A driverless warehouse carrier has a swivel caster under each rear corner. This part holds one caster to the chassis. Dimensions run from the swivel axis, at the level of the caster's mounting face.

- Caster: top plate 100 mm square, four 9 mm holes for M8 on a 76 mm square, screwed from below and replaceable.
- Two upright steel walls run lengthwise, 5 mm thick. Their facing sides are 72 mm inboard and 66 mm outboard of the axis. They may be cut where needed.
- Another plate lies 42 mm above the mounting face, so nobody can reach in from above after welding.
- Room lengthwise: 65 mm each way.
- Load: up to 1.8 kN upward when a wheel meets a floor joint, up to 25 mm off the axis.
- Dry indoor use. 200 a year, half for each side of the vehicle.

The pad has to bridge 138 mm between two walls and hold four screws whose far ends nobody can reach. Threads in the plate itself settle that. At 8 mm thick, an M8 screw gets a full diameter of thread without weld nuts.

It is laser-cut from S235 and tapped in the flat. As a beam 100 mm wide, it sees 1,800 x 138/4 = 62,100 N mm over 1,067 mm³, or 58 MPa at most.

A 30 mm tab on each of the two edges that meet the walls enters a slot there and places the pad for welding. The tabs stand out 4 mm, 1 mm short of the wall's far face. The axis is 3 mm off the middle between the walls, so the hole pattern is too. Because the pad is flat with through holes, turning it over makes the piece for the opposite side.

The model, in CadQuery:

```python
"""Caster pad. Roof of a rear caster's well; turned over, it serves on the right. Origin: on its underside, on the caster's axis."""

import cadquery as cq

PLATE_T = 5
PAD_T = 8
TAB = 30
WALL_Y = 83
SIDE_Y = 226
CASTER_Y = 160
CASTER_BOLTS = 76
CASTER_PLATE = 100
WALL_OUT = WALL_Y + PLATE_T
BAY_Y = (WALL_OUT + SIDE_Y) / 2


def tabs(places, through, height):
    """Tabs on a plate's edge; they end 1 short of the far face of the plate that they enter."""
    return cq.Workplane("XY").pushPoints(places).rect(TAB, 2 * (through - 1)).extrude(height)


pad = (
    cq.Workplane("XY")
    .center(0, BAY_Y - CASTER_Y)
    .rect(CASTER_PLATE, SIDE_Y - WALL_OUT)
    .extrude(PAD_T)
    .union(tabs([(0, y - CASTER_Y) for y in (WALL_OUT, SIDE_Y)], PLATE_T, PAD_T))
    .faces(">Z")
    .workplane(origin=(0, 0, 0))
    .rarray(CASTER_BOLTS, CASTER_BOLTS, 2, 2)
    .hole(8)
)

result = pad
```
